Air has to reach the bottom of a pear-shaped glass flask and bubble up through 550 ml of water and solvent. It comes through a PTFE plug in a side neck that leans 16.5° from the flask's axis. Taking the point where the two axes cross as datum, the plug's lower end is 191 mm up the neck's axis and has an M6×0.75 thread, at least 12 mm deep. At the datum the glass cone is 14 mm wide inside, and it narrows below. The part must end within 10 mm of that point without touching the glass. Flow is 4 l/min; the liquids include hexane and dichloromethane. A year's machines take 900.

PTFE tube of 6 mm outside fits the thread as it comes and resists both solvents, so the part is a sawn length with a little work at each end.

It is 199 mm long: 12 mm sit in the plug, and the tip ends 4 mm above the datum, where the cone still leaves about 4 mm beside it. The bore is 3 mm. That leaves a wall of 1.5 mm, of which about 1 mm remains under the M6×0.75 thread.

The lower end is open. Two 1.5 mm holes are drilled through the tube 5 and 11 mm above the tip, a quarter turn apart. They give four side outlets with 4 × 1.77 = 7.1 mm² together, as much as the bore. Air can thus leave in several directions, and still gets out if the tip is blocked.

The part in FreeCAD (millimetres):

```python
"""Dip tube. The origin is its lower tip, 4 mm above the brief's datum; z runs up the side neck's axis."""

import FreeCAD as App
import Part
from FreeCAD import Vector

RIGHT = Vector(1, 0, 0)
BACK = Vector(0, 1, 0)

SIDE_JOINT = (18.8, 26)
SIDE_RIM = 217
AIR_D = 6
DIP_START, DIP_WALL = 4, 1.5
DIP_THREAD = 12
DIP_HOLE = 1.5
DIP_HOLES = (5, 11)
DIP_L = SIDE_RIM - SIDE_JOINT[1] + DIP_THREAD - DIP_START


def rod(d, low, high):
    return Part.makeCylinder(d / 2, high - low, Vector(0, 0, low))


def drilling(point, way, d, reach=5):
    return Part.makeCylinder(d / 2, 2 * reach, point - way * reach, way)


DIP_DRILLINGS = [drilling(Vector(0, 0, z), way, DIP_HOLE) for z, way in zip(DIP_HOLES, (RIGHT, BACK))]

tube = rod(AIR_D, 0, DIP_L)
tube = tube.cut(rod(AIR_D - 2 * DIP_WALL, 0, DIP_L))
for hole in DIP_DRILLINGS:
    tube = tube.cut(hole)

result = tube
Part.show(result)
```
